The crank of a 90:1 rotary table needs a minute scale. One turn moves the table 4 degrees, and the user must be able to read half a minute of arc.

Lengths run outward along the crankshaft from the face of the fixed vernier collar.
- Vernier: 60 mm in diameter, with lines 5.5 degrees apart, ending at its face.
- Wave washer: 42 to 51 mm across, sunk in that face. It gives its 90 N, and 0.3 N m of drag, against a flat surface 0.5 mm out. The scale passes both to the handwheel.
- Locknuts: 25 mm across, turning with the shaft, out to 10.6 mm.
- Handwheel: a 39.96 mm hub from 12.5 mm to 24.5 mm, where its rim begins.
- The user can set the scale to zero at any crank position.
- Oil, coolant and chips.
- 1,000 a year.

Half a minute is 1/480 of a turn. On a 60 mm dial that is 0.39 mm, so the diameter matches the vernier and the lines can be 0.2 mm wide.

There are 120 ticks, 3 degrees and 2 minutes apart. Two divisions make 6 degrees against the vernier's 5.5. Each vernier line therefore adds half a degree of dial, which is 20 seconds or 0.26 mm. The ticks start at the edge beside the vernier, and every fifth is 6 mm long instead of 3 mm.

Without figures the dial can't be read over a whole turn, as zero looks like the other 23 long lines. Every second long line is therefore numbered, from 0 to 220 minutes, in figures 3 mm high that stand 7 to 10 mm from the scale edge. They rise as the crank turns clockwise, and are upright to a user at the handwheel.

The dial is a plain sleeve, 24 mm long. One end gives the washer its flat surface and the other rests against the handwheel's rim, which takes the 90 N. The 40 mm bore fits the hub and clears the locknuts.

An M5 set screw, 15 mm from the scale edge, lands on the hub. It has to hold 0.3 N m / 0.02 m = 15 N, and is slackened to set zero.

Everything but the ticks, the figures and the screw hole is turned, from free-cutting steel. Satin chrome resists coolant and doesn't glare.

CAD program (build123d, mm):

```python
"""Dial. Z runs outward from the scale edge, which lies 0.5 mm out from the vernier's face.

DIAL_X and RIM_X are measured from the middle of the worm, 113 mm inward of that face.
"""

from math import radians, tan
from build123d import *

BREAK = 0.5
FINE_BREAK = 0.3
TICK_W, TICK_ANGLE = 0.2, 60  # scribed vee lines; each scale lists them by length
DIAL_X = 113.5
DIAL_D = 60
RIM_X = 137.5
HUB_D = 40
DIAL_L = RIM_X - DIAL_X
DIAL_SCREW_Z = 15
DIAL_TICKS = {3: [a for a in range(0, 360, 3) if a % 15], 6: range(0, 360, 15)}  # 2 minutes each
DIAL_FIGURES = {a: str((a - 15) * 2 // 3) for a in range(15, 360, 30)}  # minutes; zero is at 15 degrees, so that no figure crosses the cylinder's seam
FIGURE_W, FIGURE_H, FIGURE_Z, FIGURE_STEP = 1.5, 3, 8.5, 4  # the step from figure to figure is in degrees
FIGURE_LINE, FIGURE_DEPTH = 0.3, 0.2
STROKES = {  # corners of each figure's line, in half widths and half heights from its middle
    "0": [(-1, -1), (-1, 1), (1, 1), (1, -1), (-1, -1)],
    "1": [(0, -1), (0, 1)],
    "2": [(-1, 1), (1, 1), (1, 0), (-1, 0), (-1, -1), (1, -1)],
    "4": [(-1, 1), (-1, 0), (1, 0), (1, 1), (1, -1)],
    "6": [(1, 1), (-1, 1), (-1, -1), (1, -1), (1, 0), (-1, 0)],
    "8": [(-1, 0), (-1, 1), (1, 1), (1, -1), (-1, -1), (-1, 0), (1, 0)],
}
UP = (Align.CENTER, Align.CENTER, Align.MIN)


def radial(radius, angle, z):
    """A place on a round face, its z axis pointing outward."""
    return Rot(0, 0, angle) * Pos(radius, 0, z) * Rot(0, 90, 0)


def drilled(places, d, depth, point=True):
    """Blind holes down the z axis of each place."""
    tip = [(0, -depth - d / 2 / tan(radians(59)) * point)]
    with BuildPart(mode=Mode.PRIVATE) as drill:
        with BuildSketch(Plane.XZ):
            Polygon((0, 1), *tip, (d / 2, -depth), (d / 2, 1), align=None)
        revolve(axis=Axis.Z)
    add([place * drill.part for place in places], mode=Mode.SUBTRACT)


def engraved(ticks, radius, z, way):
    """Scale ticks that start at the edge of a rim and run up (1) or down (-1) it."""
    depth = TICK_W / 2 / tan(radians(TICK_ANGLE / 2))
    for length, angles in ticks.items():
        with BuildSketch(Plane.XY.offset(z)) as vees:
            with Locations([Rot(0, 0, a) for a in angles]):
                Polygon((radius - depth, 0), (radius + depth, -TICK_W), (radius + depth, TICK_W), align=None)
        extrude(vees.sketch, way * length, mode=Mode.SUBTRACT)


def numbered(numbers, radius, z):
    """Numbers round a rim, their middles at z and their feet toward +z."""
    half_w, half_h = (FIGURE_W - FIGURE_LINE) / 2, (FIGURE_H - FIGURE_LINE) / 2
    cuts = []
    for angle, number in numbers.items():
        for k, figure in enumerate(number):
            with BuildPart(mode=Mode.PRIVATE) as strokes:
                for (x0, y0), (x1, y1) in zip(STROKES[figure], STROKES[figure][1:]):
                    with Locations(((x0 + x1) / 2 * half_w, (y0 + y1) / 2 * half_h, 0)):
                        Box(abs(x1 - x0) * half_w + FIGURE_LINE, abs(y1 - y0) * half_h + FIGURE_LINE, 2 * FIGURE_DEPTH)
            place = radial(radius, angle + ((len(number) - 1) / 2 - k) * FIGURE_STEP, z) * Rot(0, 0, -90)
            cuts.append(place * strokes.part)
    add(cuts, mode=Mode.SUBTRACT)


def flats(part, axis, at):
    """The flat faces that lie square to an axis at this place."""
    return part.faces().filter_by(axis).filter_by_position(axis, at - 0.01, at + 0.01)


def rims(*faces):
    return ShapeList(edge for face in faces for edge in face.outer_wire().edges())


DIAL_SCREW = radial(DIAL_D / 2, 180, DIAL_SCREW_Z)

with BuildPart() as dial:
    Cylinder(DIAL_D / 2, DIAL_L, align=UP)
    Hole(HUB_D / 2)
    chamfer(dial.edges().group_by(Axis.Z)[-1], BREAK)
    chamfer(rims(*flats(dial, Axis.Z, 0)), FINE_BREAK)
    drilled([DIAL_SCREW], 5, DIAL_D / 3, point=False)
    engraved(DIAL_TICKS, DIAL_D / 2, 0, 1)
    numbered(DIAL_FIGURES, DIAL_D / 2, FIGURE_Z)

result = dial.part
```
